Cartons rub along a slim aluminium guide rail beside a conveyor, and its bare slot would catch their edges. The rail is 2146 mm long, and the face toward the cartons is 20 mm wide. Along the middle of that face runs a 5 mm wide slot with lips only 1.8 mm thick; behind them it widens to 11 mm, and it is 6.3 mm deep in all. A facing is needed that slides easily, has no screw heads and can be changed on site. Caps close the slot at both ends of the rail. Jammed cartons press on it with 100 N, and the hall is at 5 to 35 °C. Eighty are needed a year.

Cardboard slides well on HDPE, and a constant section can be sawn from extruded strip. The facing covers the rail's full 20 mm, is 3 mm thick and has rounded edges, so carton corners run over it.

It holds by two sprung legs that snap behind the slot's lips. The lips are so thin that legs starting at the rail's face would be only 2.1 mm long to the barb, and bending in by 0.6 mm would strain them about 20%. So they spring from a groove 1.5 mm deep in the strip's back. That makes them 3.6 mm long and brings the strain down to 7%.

From 20 to 35 °C the strip grows by about 5 mm (2140 x 0.00016 x 15). Cut to 2140 mm, it has 6 mm in all, and the end caps stop it from creeping out.

The model, in CadQuery:

```python
"""Guide strip."""

import cadquery as cq

SMALL = 20
SMALL_SLOT_W = 5
SMALL_LIP = 1.8
STRIP_T = 3
STRIP_GAP = 3  # at each end of a plastic strip, which grows more than its profile when warm
BARB, BARB_L, BARB_LEG, BARB_PLAY = 0.6, 2, 1, 0.3  # the two sprung legs for each slot behind a plastic strip
GUIDE_L = 2146
GUIDE_STRIP_L = GUIDE_L - 2 * STRIP_GAP


def strip(width, thick, mouth, lip, root, length):
    """A plastic strip that lies on y = 0, with two barbed legs for each slot; they spring from a groove as deep as root."""
    outer, inner, catch = mouth / 2 - 0.1, mouth / 2 - 0.1 - BARB_LEG, -lip - BARB_PLAY
    leg = [(inner, root), (inner, catch - BARB_L), (outer - 0.2, catch - BARB_L), (mouth / 2 + BARB, catch - 0.4), (mouth / 2 + BARB, catch), (outer, catch), (outer, root)]
    body = (
        cq.Workplane("XY")
        .center(0, thick / 2)
        .rect(width, thick)
        .extrude(length / 2, both=True)
        .edges("|Z and >Y")
        .fillet(thick / 2)
    )
    groove = cq.Workplane("XY").rect(mouth + 2 * BARB_LEG, 2 * root).extrude(length / 2, both=True)
    right_leg = cq.Workplane("XY").polyline(leg).close().extrude(length / 2, both=True)
    return body.cut(groove).union(right_leg).union(right_leg.mirror("YZ"))


result = strip(SMALL, STRIP_T, SMALL_SLOT_W, SMALL_LIP, root=STRIP_T / 2, length=GUIDE_STRIP_L)
```
